Needed: the panel that closes the front of a measuring machine's base, from its waist rail up to the stone table. Twenty a year.

Positions are from the base's left edge (x), its front edge (y) and the floor (z), in mm.
- Waist rail below: mild steel, y 0 to 50, top at z 600. The panel belongs to the rail's welded frame.
- Table behind: front edge at y 110, top at z 860. It floats on soft mounts and must never be touched.
- Corner covers at both sides end at x 240 and x 2060. Their faces lean back from y 6 at the rail to y 25 at z 850.
- It carries no machine load, but hands and sleeves pass over it.
- Dry measuring room; in plain sight.

The rail is mild steel and the apron is welded to it, so this is steel sheet too: 2 mm DC01, laser-cut and folded once. Twenty a year justify no tool beyond the press brake. Hands and sleeves pass over the cut edges, and the ends stand 7 mm above the corner covers, where an edge left sharp by the laser can cut. So all of them are broken by 0.3 mm, by hand, while the sheet is still flat. The model draws them sharp.

The face starts 6 mm behind the rail's front edge and leans back to 25 mm at the top, within 1 mm of the corner covers' line. A single bend of about 86 degrees then turns it level toward the table. That top flange also stiffens a sheet 1,818 mm long.

The flange lies at 857 mm, 3 mm below the table, so a workpiece slid over the edge doesn't catch on it. It ends 5 mm short of the stone, which leaves the table free on its mounts, even when someone leans on the panel. Each end stands 1 mm off the corner cover, and a gap at the foot, 0.2 mm in front and 0.05 mm behind, is left for the weld.

Held at its foot alone, the sheet is too limp to keep those 5 mm. There the whole length has a second moment of 1,818 × 2³ / 12 = 1,212 mm⁴, and someone who leans on the top edge with 300 N pushes it back by 300 × 257³ / (3 × 210,000 × 1,212) = 6.7 mm, on to the stone. So three upright gussets of 3 mm mild steel stand behind it, at x 300, 1150 and 2000. They reach from y 8 to y 45 on the rail, lean back with the face and are welded to rail and face, with the same 0.2 mm under them for the weld. They end 5 mm below the flange, clear of the inside of its bend.

A gusset is 37 mm deep, which gives it 3 × 37³ / 12 = 12,663 mm⁴. Even one alone bends only 300 × 257³ / (3 × 210,000 × 12,663) = 0.6 mm under the 300 N. Between two of them, 850 mm apart, the flange passes the push on. It is 80 mm deep that way, has 2 × 80³ / 12 = 85,333 mm⁴ and adds 300 × 850³ / (48 × 210,000 × 85,333) = 0.2 mm.

The model, in CadQuery:

```python
"""Front apron."""

import math
import cadquery as cq

TABLE_Y = (110, 3000)
SKIN, SEAM, ROOT_GAP = 2, 1, 0.2  # sheet of all covers; between two covers; under a weld
RAIL_Z = (380, 600)
END_RAIL_X = (240, 2060)
APRON_TOP = 857
END_LEAN = 25
GUSSET_T, GUSSETS_X, GUSSET_BACK, GUSSET_TOP = 3, (300, 1150, 2000), 45, 850  # they end clear of the flange's bend


def bend_radius(t):
    return 1.25 * t


APRON = [(6, RAIL_Z[1] + ROOT_GAP), (END_LEAN, APRON_TOP), (TABLE_Y[0] - 5, APRON_TOP)]

# The back of the sheet, from the flange's end down to the foot, as (y, z)
LEAN = math.atan2(END_LEAN - APRON[0][0], APRON_TOP - APRON[0][1])
INNER_BEND = (END_LEAN + SKIN * (1 - math.sin(LEAN)) / math.cos(LEAN), APRON_TOP - SKIN)
APRON_BACK = [
    (APRON[2][0], APRON_TOP - SKIN),
    INNER_BEND,
    (APRON[0][0] + SKIN * math.cos(LEAN), APRON[0][1] - SKIN * math.sin(LEAN)),
]

# The gussets' outline as (y, z). It starts inside the sheet, so that the welded pieces join, and leans back with the face.
GUSSET_FOOT = [(APRON[0][0] + SKIN / 2, APRON[0][1]), (GUSSET_BACK, APRON[0][1])]
GUSSET_LEAN = (END_LEAN - APRON[0][0]) * (GUSSET_TOP - APRON[0][1]) / (APRON_TOP - APRON[0][1])
GUSSET = [*GUSSET_FOOT, *((y + GUSSET_LEAN, GUSSET_TOP) for y, _ in GUSSET_FOOT[::-1])]

# its cut edges are drawn sharp; they are broken by 0.3 by hand while the sheet is flat
x0, x1 = END_RAIL_X[0] + SEAM, END_RAIL_X[1] - SEAM
middle = (x0 + x1) / 2
apron = (
    cq.Workplane("YZ")
    .workplane(offset=x0)
    .polyline(APRON + APRON_BACK)
    .close()
    .extrude(x1 - x0)
    .edges(cq.selectors.NearestToPointSelector((middle, *APRON[1])))
    .fillet(bend_radius(SKIN) + SKIN)
    .edges(cq.selectors.NearestToPointSelector((middle, *INNER_BEND)))
    .fillet(bend_radius(SKIN))
)

for x in GUSSETS_X:
    gusset = cq.Workplane("YZ").workplane(offset=x - GUSSET_T / 2).polyline(GUSSET).close().extrude(GUSSET_T)
    apron = apron.union(gusset)

result = apron
```
